- Thumb button in the cover of a mains actuator; pushes a steel pin inward to free the gears.
- Datum: output shaft's axis, z outward from the actuator's back.
- Sits in a well of the cover. Corners (x, y) are about (56, -33), (73, -33), (73, -9) and (61, -9); the edge at y -33 is open. Floor at z 53, cover's face at z 61.
- Pin: 3 mm, at (66.8, -16.9), top at z 59.5. It pushes back with up to 10.6 N and has to move 4 mm. A clip on it reaches z 48.4.
- The pin's hole in the floor is 5.4 mm, with a collar 7.8 mm across that stands up to z 55.5 and keeps drips out.
- The button stays with the cover when that is lifted off; a push-on ring for a 5 mm stem goes on below the floor, at z 50.8.
- 5,000 a year.

The button should come away with the cover while the pin stays behind, so it only slips over the pin. A 5 mm stem reaches down through the floor to z 49, clear of the pin's clip, and takes the push-on ring. Its blind bore is 3.05 mm at the closed end and widens toward the mouth, which gives draft and an easy start.

The skirt begins at z 57 and lands on the well's floor after exactly 4 mm, so the button itself is the stop and a hard thumb doesn't load the gears. Inside it is hollow up to z 60. Fully pressed, that still clears the drip collar by half a millimetre. The skirt's wall is 1.3 mm and the top 1.5.

It is moulded in flame-retardant PA6, tough enough for the ring's teeth to bite. The top stands 0.5 mm proud of the cover, so a thumb finds it.

CAD program (FreeCAD, mm):

```python
"""Release button."""

import math
import FreeCAD as App
import Part
from FreeCAD import Vector

TAIL = 94.5
HALF = 33
TOP = 61
CROWN = 26
CROWN_DROP = 1.5
DRAFT = 1
BUTTON = [(56, -32.6), (72.5, -32.6), (72.5, -9.5), (61, -9.5)]
BUTTON_LOW = 57
SOCKET_D = 5
SOCKET_Z = 49
MESHES = [(0.5, 14, 48), (0.6, 14, 60), (0.8, 12, 48), (1, 12, 56)]
BEARINGS = [195, -66, 8, 0]  # the direction from each wheel to its pinion
PIN_D = 3
RELEASE_Z = (2.5, 59.5)


def polar(r, angle, about=(0, 0)):
    return about[0] + r * math.cos(math.radians(angle)), about[1] + r * math.sin(math.radians(angle))


AXES = [(0, 0)]  # of motor, first, second and third gear and hub, worked back from the hub
for (module, small, large), bearing in zip(MESHES[::-1], BEARINGS[::-1]):
    AXES = [polar(module * (small + large) / 2, bearing, AXES[0])] + AXES
FIRST = AXES[1]


def boss(place, d, root, tip):
    """Drafted boss or cored hole, d across at the tip."""
    height = abs(tip - root)
    root_radius = d / 2 + height * math.tan(math.radians(DRAFT * 0.6))
    direction = Vector(0, 0, 1 if tip > root else -1)
    return Part.makeCone(root_radius, d / 2, height, Vector(*place, root), direction)


def crown(top):
    """All that lies under the cover's face, which falls off along both long edges."""
    outline = [(-HALF - 1, -1), (HALF + 1, -1), (HALF + 1, top - CROWN_DROP), (CROWN, top), (-CROWN, top), (-HALF - 1, top - CROWN_DROP)]
    points = [Vector(-TAIL - 1, y, z) for y, z in outline]
    return Part.Face(Part.makePolygon(points + points[:1])).extrude(Vector(2 * (TAIL + 1), 0, 0))


def button_plan(grow, z):
    (x0, y0), (right, _), (_, y1), (x1, _) = BUTTON
    slope = (x1 - x0) / (y1 - y0)
    low, high, right = y0 - grow, y1 + grow, right + grow
    radius = 2 + grow

    def left(y):
        return x0 + slope * (y - y0) - grow * math.hypot(1, slope)

    def corner(centre, start, end):
        return [Vector(*polar(radius, angle, centre), z) for angle in (start, (start + end) / 2, end)]

    y = high - radius
    right_arc = corner((right - radius, y), 0, 90)
    left_arc = corner((left(y) + radius * math.hypot(1, slope), y), 90, 180 - math.degrees(math.atan(slope)))
    low_left, low_right = Vector(left(low), low, z), Vector(right, low, z)
    edges = [
        Part.LineSegment(low_left, low_right),
        Part.LineSegment(low_right, right_arc[0]),
        Part.Arc(*right_arc),
        Part.LineSegment(right_arc[2], left_arc[0]),
        Part.Arc(*left_arc),
        Part.LineSegment(left_arc[2], low_left),
    ]
    return Part.Wire([edge.toShape() for edge in edges])


def button_block(grow=0, height=6):
    """The button's plan, drawn up with draft."""
    inset = height * math.tan(math.radians(DRAFT))
    plans = [button_plan(grow, BUTTON_LOW), button_plan(grow - inset, BUTTON_LOW + height)]
    return Part.makeLoft(plans, True, True)


hollow = button_block(-1.3).common(crown(TOP - 1))
button = button_block().common(crown(TOP + 0.5)).cut(hollow)
button = button.fuse(boss(FIRST, SOCKET_D, TOP - 1, SOCKET_Z))  # slips over the pin, so that the button comes off with the cover
button = button.cut(boss(FIRST, PIN_D + 0.05, SOCKET_Z, RELEASE_Z[1]))

result = button.removeSplitter()
Part.show(result)
```
